This is the core of an exhaust speed controller on an air cylinder. Heights are from the port face. It screws into an M5 x 0.8 port, 5.2 mm deep, on a gasket 0.5 mm thick when squeezed, with 1.5 N m from a spanner. A swivelling elbow surrounds it from 1.7 to 11.0 mm, bored 7.2 mm below 6.9 mm and 7.7 mm above 7.3 mm, with a 6.7 mm bead at its foot to be caught; its air way opens at 8.1 mm. O-rings 5.5 x 1 and 6 x 1 mm seal it, and a cup seal, 4.8 x 7.2 x 1.3 mm, between them blocks outgoing air. A needle with a 3.4 mm plunger, sealed in its bore by an O-ring 1.8 x 1 mm, must close a 2 mm orifice at 7 mm. Its threaded cap, 5.38 mm across, sits from 13.6 to 16.4 mm, with a cone from 15.7 to 16.3 mm to hold it by. Pressure is 1.0 MPa; 20,000 a year.

Spanner torque, valve seat and port thread all meet here, so I make them one piece, turned from 8 mm hexagon brass bar. No joint between them can then slip or leak.

The M5 stud is 4 mm long and bored 1.9 mm. If all 1.5 N m reached its 3.9 mm thread relief, the shear would be 136 MPa, so tightening needs a test.

A 7 mm flange catches the elbow's bead, and the hexagon closes the other end. Between the O-ring grooves are two rooms, 5.6 mm across, one on each side of the cup seal. Cross holes of 1.1 and 1.4 mm join them to the bore below and above the valve seat, so outgoing air must pass the needle. A 6.9 mm land backs the cup seal and leaves π/4 x (7.2² − 6.9²) = 3.3 mm² for incoming air.

The top is a thin 6.4 mm rim, rolled over the cap's cone once the needle is in.

The model, in build123d:

```python
"""Stem."""

import math
from build123d import *

PORT_THREAD = 5
SMALL_EDGE = 0.2
GASKET_T = 0.5
STUD_L, STUD_EDGE, STUD_RELIEF_D, STUD_RELIEF_W = 4, 0.5, 3.9, 1.2  # the short M5 stud of air fittings
STEM_FLANGE_D, STEM_FLANGE_TOP, STEM_FLANGE_LEAD = 7, 1.6, 0.6
BARREL_L = 9.3
BARREL_PLAY = 0.1
BARREL_MID = STEM_FLANGE_TOP + BARREL_PLAY + BARREL_L / 2
HEX_AF, HEX_L, HEX_AT = 8, 4.2, BARREL_MID + BARREL_L / 2 + BARREL_PLAY  # one piece with the stud, for the spanner's 1.5 N m
LOWER_BORE = 7.2
UPPER_BORE = 7.7
CATCH_D = 6.5
CATCH_W = 0.6
LOWER_LAND, UPPER_LAND = LOWER_BORE - 0.2, UPPER_BORE - 0.2
SWIVEL_RING_W, LOWER_RING_AT, UPPER_RING_AT = 1.3, 2.5, 9  # for O-rings 5.5 x 1 and 6 x 1
LOWER_RING_D, UPPER_RING_D = LOWER_BORE - 1.6, UPPER_BORE - 1.6  # a fifth of the cord is squeezed
ROOM_D, ROOMS, ROOM_WS = 5.6, (4.1, 7.2), (1.3, 1.5)  # the lower one is open to the cylinder, the upper one to the tube
CUP_ROOT, CUP_AT, CUP_W, BACKING_D = 4.8, ROOMS[0] + ROOM_WS[0], 1.4, LOWER_BORE - 0.3  # the land backs the lip to 0.15, and lets 3.3 mm2 of free flow past
CROSS_HOLES = [(z + d / 2 + 0.05, d) for z, d in zip(ROOMS, (1.1, 1.4))]  # height and diameter, at the foot of each room
STUD_BORE, ORIFICE_D, VALVE_SEAT, NEEDLE_BORE, SEAT_CONE = 1.9, 2, 7, 3.5, 0.45
NEEDLE_MOUTH, NEEDLE_MOUTH_L = NEEDLE_BORE + 0.8, 0.7  # wider than the needle's fitted O-ring
NECK_D, NECK_L = 6.4, 1  # the stem's rim, rolled over the cap
STEM_TOP = HEX_AT + HEX_L + NECK_L
CAP_BORE = 5.4
CAP_L = 2.8
CAP_CROWN_D = 4.6
CAP_CONE_L = 0.6
CAP_TOP = STEM_TOP + 0.1  # the lock nut bears on the cap
CAP_FOOT = CAP_TOP - CAP_L
CAP_SHOULDER = STEM_TOP - CAP_CONE_L


def half_section(points):
    """The face that is revolved about z, from (diameter, z) corners."""
    return Face(Wire.make_polygon([(d / 2, 0, z) for d, z in points]))


def groove(d, root, z, width):
    """Corners of a square groove from z upward, in a cylinder of diameter d."""
    return [(d, z), (root, z), (root, z + width), (d, z + width)]


def hexagon_blank(af, z, height):
    """The turned outline that chamfers a hexagon's corners at 30 degrees."""
    corners = af / math.cos(math.radians(30)) + 0.2
    drop = (corners - af) / 2 * math.tan(math.radians(30))
    return [(af, z), (corners, z + drop), (corners, z + height - drop), (af, z + height)]


HEX_OUTLINE = hexagon_blank(HEX_AF - 0.1, HEX_AT, HEX_L)[2:]
NEEDLE_SOCKET = [(CAP_BORE, CAP_FOOT), (NEEDLE_MOUTH, CAP_FOOT), (NEEDLE_BORE, CAP_FOOT - NEEDLE_MOUTH_L), (NEEDLE_BORE, VALVE_SEAT + SEAT_CONE)]
rim = None

(lower, upper), upper_top = ROOMS, ROOMS[1] + ROOM_WS[1]
rim = rim or [(NECK_D, CAP_SHOULDER + 0.1), (CAP_CROWN_D + NECK_D - CAP_BORE, STEM_TOP), (CAP_CROWN_D, STEM_TOP), (CAP_BORE, CAP_SHOULDER)]
with BuildPart() as stem:
    with BuildSketch(Plane.XY.offset(-STUD_L)):
        RegularPolygon(HEX_AF / 2, 6, major_radius=False)
    extrude(amount=STUD_L + STEM_TOP + 1)
    revolve(half_section([
        (STUD_BORE, -STUD_L), (PORT_THREAD - 2 * STUD_EDGE, -STUD_L), (PORT_THREAD, STUD_EDGE - STUD_L), (PORT_THREAD, GASKET_T - STUD_RELIEF_W),
        (STUD_RELIEF_D, GASKET_T - STUD_RELIEF_W), (STUD_RELIEF_D, GASKET_T), (STEM_FLANGE_D - 2 * SMALL_EDGE, GASKET_T), (STEM_FLANGE_D, GASKET_T + STEM_FLANGE_LEAD),
        *groove(STEM_FLANGE_D, CATCH_D, STEM_FLANGE_TOP, CATCH_W), *groove(LOWER_LAND, LOWER_RING_D, LOWER_RING_AT, SWIVEL_RING_W), (LOWER_LAND, lower),
        (ROOM_D, lower), (ROOM_D, CUP_AT), (CUP_ROOT, CUP_AT), (CUP_ROOT, CUP_AT + CUP_W), (BACKING_D, CUP_AT + CUP_W),
        (BACKING_D, upper), (ROOM_D, upper), (ROOM_D, upper_top), (UPPER_LAND, upper_top), *groove(UPPER_LAND, UPPER_RING_D, UPPER_RING_AT, SWIVEL_RING_W),
        (UPPER_LAND, HEX_AT), (HEX_OUTLINE[0][0], HEX_AT), *HEX_OUTLINE, (NECK_D, HEX_AT + HEX_L), *rim,
        *NEEDLE_SOCKET, (ORIFICE_D, VALVE_SEAT), (ORIFICE_D, lower), (STUD_BORE, lower)]), Axis.Z, mode=Mode.INTERSECT)
    for z, d in CROSS_HOLES:
        with Locations(Plane((0, 0, z), z_dir=(1, 0, 0))):
            Hole(d / 2)

result = stem.part
```
